Backbone of a small ducted quadcopter; 2,000 a year. Datum: centre of the four rotors, nose toward -y, mm.
- Motors hang below at (±38.5, ±38.5): M2 on a 9 or 12 circle, 2.5 N up each. Hover 390 Hz; keep the arms' resonance above it.
- Below, on M2 screws: guard posts (±34.7, 0), (0, 44); struts (±21.3, -54.5); board posts (±13.6, -24.4), (±10.5, 18); antenna mount (±11, 44).
- Damper necks, 3.5: (±16.5, -50.5), (±10.2, -37.3). The camera, in a mount 24 wide, swings through the nose ahead of y -44.
- Battery on top: 30 wide, y -14 to 44, no heads under it. Two 15 mm straps at y 3.5 and 33.
- Passing through: power connector 10.2 x 5.2 at (0, -26.5), capacitor 6.3 across at (8.6, -27.4), antenna leads in a 4.5 sleeve at (5.5, 44.4), camera lead 1.5 across at (0, -42.5). A USB socket 9 x 3.3 at (0, -9) rises 2.1 into the plate and takes its plug from above.
- Motor wires are soldered from above to a board underneath, on pads around (±9, ±12).
- Every gram counts.

The arms need stiffness more than strength, so I take 2.5 mm aluminium 7075-T6. It is cut by laser, then drilled and countersunk; windows cost no tooling, so I open the plate wherever no load runs.

Each arm is 5.7 mm wide. Thrust bends it over about 31 mm: 2.5 x 31 / 5.9 mm³ = 13 MPa. The thickness is there for the resonance, since stiffness goes with its cube.

Four slots 2.2 mm wide at each motor take both screw circles. The front patterns are turned 12.5 degrees to lie square to the braces. Screws under the battery are countersunk.

Two windows of 26.4 x 10.4 mm at y ±9 let an iron down to the motor pads. The front strap has its own slots at x ±16; the rear one passes through the rear windows, whose inner edges stand at x ±14.9. The nose is notched 25.2 mm wide for the camera mount.

The model, in FreeCAD:

```python
"""Main plate."""

from math import sin, sqrt, tan

import FreeCAD as App
import Part
from FreeCAD import Vector

WHEELBASE = 109
M = WHEELBASE / 2 / sqrt(2)  # a motor's distance from each centre line
FRONT_TURN = 12.5  # the front motors' screws lie square to the braces
ROTORS = {
    "front left": (M, -M, -1, 135 - FRONT_TURN, -27),
    "front right": (-M, -M, 1, 45 + FRONT_TURN, 253),
    "rear left": (M, M, 1, 225, -66),
    "rear right": (-M, M, -1, 315, 215),
}
M2_CLEAR = 2.2
SUNK_D = 4.48  # ISO 10642 head
PLATE_T = 2.5
SIDE_POST_X, END_LEG_Y = 34.7, 44
GUARD_POSTS = [(SIDE_POST_X, 0), (-SIDE_POST_X, 0), (0, END_LEG_Y)]
STRUT_HEAD = (21.3, -54.5)
BOARD_POSTS = [(13.6, -24.4), (-13.6, -24.4), (10.5, 18), (-10.5, 18)]  # the front pair, then the rear pair
DAMPERS = [(16.5, -50.5), (-16.5, -50.5), (10.2, -37.3), (-10.2, -37.3)]  # the front pair, then the rear pair
TAIL_SCREWS = [(11, END_LEG_Y), (-11, END_LEG_Y)]  # countersunk
DECK_SCREWS = [*BOARD_POSTS[2:], GUARD_POSTS[2]]  # countersunk under the battery
PLATE_SCREWS = [*BOARD_POSTS[:2], STRUT_HEAD, (-STRUT_HEAD[0], STRUT_HEAD[1])]
BATTERY_W = 30
STRAP_YS = (3.5, 33)
SLOT_W, SLOT_L = 2.2, 17.4
SLOT_X = BATTERY_W / 2 + 1
CAPACITOR_AT = (8.6, -27.4)
CAPACITOR_D = 6.3
CAPACITOR_ROOM = 0.4
PLATE_EDGE = [
    (3, -39.5, 2), (3, -44, 1), (12.6, -44, 1.1), (12.6, -62.8, 1.5), (48, -40.2, 2.5), (41.1, -29.5, 2.5),
    (33.5, -29.5, 3), (18.6, -14.6, 2), (40.7, 0, 3.3), (18.6, 14.6, 2), (33.5, 29.5, 3), (39, 29.5, 2.5),
    (48.2, 39.1, 2.5), (39.1, 48.2, 2.5), (31, 44.3, 6), (12, 47.8, 8),
]
FRONT_WINDOW = [(21.4, -50.9, 2.2), (33.6, -43.1, 1.6), (29.9, -37.6, 2), (30.3, -34.3, 2), (18.1, -22.1, 1.2), (13.9, -30.5, 6), (14.2, -42.5, 6)]
SIDE_WINDOW = [(21, -7.5, 1.2), (32.4, 0, 1.2), (21, 7.5, 1.2)]
REAR_WINDOW = [(14.9, 18.9, 1.2), (33.2, 37.2, 2.6), (26, 39, 4), (17.2, 36.2, 0.5), (17.2, 41.7, 1.1), (14.9, 41.7, 1.1)]
PLUG_WINDOW = (18, 9, 2.5, -26)  # width, length, corner, y
DECK_WINDOWS = [(26.4, 10.4, 1.5, -9), (26.4, 10.4, 1.5, 9), (20, 12, 3, 28)]
LEAD_HOLE_AT, LEAD_HOLE_D = (5.5, 44.4), 4.4  # for the video antenna's leads and plugs
MOTOR_CIRCLES, SHAFT_WINDOW = (9, 12), (4, 4, 1.3)  # the two usual motor patterns
DAMPER_NECK = 3.5

ORIGIN, Z = Vector(0, 0, 0), Vector(0, 0, 1)


def mirrored(corners):
    return [(-x, *rest) for x, *rest in reversed(corners)]


def both_sides(corners):
    return [*corners, *mirrored(corners)]


def outline(corners):
    """A face through corners (x, y, radius)."""
    points = [Vector(x, y, 0) for x, y, _ in corners]
    arcs = []
    for i, (_, _, radius) in enumerate(corners):
        corner = points[i]
        back = (points[i - 1] - corner).normalize()
        ahead = (points[(i + 1) % len(points)] - corner).normalize()
        half = back.getAngle(ahead) / 2
        inward = (back + ahead).normalize()
        reach = radius / tan(half)
        arcs.append((
            corner + back * reach,
            corner + inward * (radius / sin(half) - radius),
            corner + ahead * reach,
        ))
    edges = []
    for arc, following in zip(arcs, arcs[1:] + arcs[:1]):
        edges.append(Part.Arc(*arc).toShape())
        edges.append(Part.makeLine(arc[2], following[0]))
    return Part.Face(Part.Wire(edges))


def rounded_rectangle(width, length, radius):
    x, y = width / 2, length / 2
    return outline([(-x, -y, radius), (x, -y, radius), (x, y, radius), (-x, y, radius)])


def slot(centres, width):
    """A slot along x, by the distance between its end centres."""
    x, r = centres / 2, width / 2
    return Part.Face(Part.Wire([
        Part.makeLine(Vector(-x, -r, 0), Vector(x, -r, 0)),
        Part.Arc(Vector(x, -r, 0), Vector(x + r, 0, 0), Vector(x, r, 0)).toShape(),
        Part.makeLine(Vector(x, r, 0), Vector(-x, r, 0)),
        Part.Arc(Vector(-x, r, 0), Vector(-x - r, 0, 0), Vector(-x, -r, 0)).toShape(),
    ]))


def hole(at, diameter):
    return Part.makeCylinder(diameter / 2, PLATE_T, Vector(*at, 0))


def countersunk_hole(at):
    depth = (SUNK_D - M2_CLEAR) / 2  # 90 degree head
    head = Part.makeCone(M2_CLEAR / 2, SUNK_D / 2, depth, Vector(*at, PLATE_T - depth))
    return hole(at, M2_CLEAR).fuse(head)


windows = []
for window in (FRONT_WINDOW, SIDE_WINDOW, REAR_WINDOW):
    windows += [outline(window), outline(mirrored(window))]
for x in (SLOT_X, -SLOT_X):
    strap_slot = slot(SLOT_L - SLOT_W, SLOT_W).rotated(ORIGIN, Z, 90)
    windows.append(strap_slot.translated(Vector(x, STRAP_YS[0], 0)))
for *size, y in (PLUG_WINDOW, *DECK_WINDOWS):
    windows.append(rounded_rectangle(*size).translated(Vector(0, y, 0)))
for x, y, _, leads, _ in ROTORS.values():
    centre = Vector(x, y, 0)
    windows.append(rounded_rectangle(*SHAFT_WINDOW).rotated(ORIGIN, Z, leads).translated(centre))
    screw_slot = slot((MOTOR_CIRCLES[1] - MOTOR_CIRCLES[0]) / 2, M2_CLEAR)
    screw_slot = screw_slot.translated(Vector(sum(MOTOR_CIRCLES) / 4, 0, 0))
    for i in range(4):
        windows.append(screw_slot.rotated(ORIGIN, Z, leads + 45 + 90 * i).translated(centre))

cuts = [window.extrude(Vector(0, 0, PLATE_T)) for window in windows]
# turned so that the cylinder's seam falls inside the plug window
capacitor = hole(CAPACITOR_AT, CAPACITOR_D + 2 * CAPACITOR_ROOM)
cuts.append(capacitor.rotated(Vector(*CAPACITOR_AT, 0), Z, 180))
cuts += [hole(at, M2_CLEAR) for at in (*GUARD_POSTS[:2], *PLATE_SCREWS)]
cuts += [countersunk_hole(at) for at in (*DECK_SCREWS, *TAIL_SCREWS)]
cuts += [hole(at, DAMPER_NECK) for at in DAMPERS]
cuts.append(hole(LEAD_HOLE_AT, LEAD_HOLE_D))

plate = outline(both_sides(PLATE_EDGE)).extrude(Vector(0, 0, PLATE_T))
result = plate.cut(cuts)
Part.show(result)
```
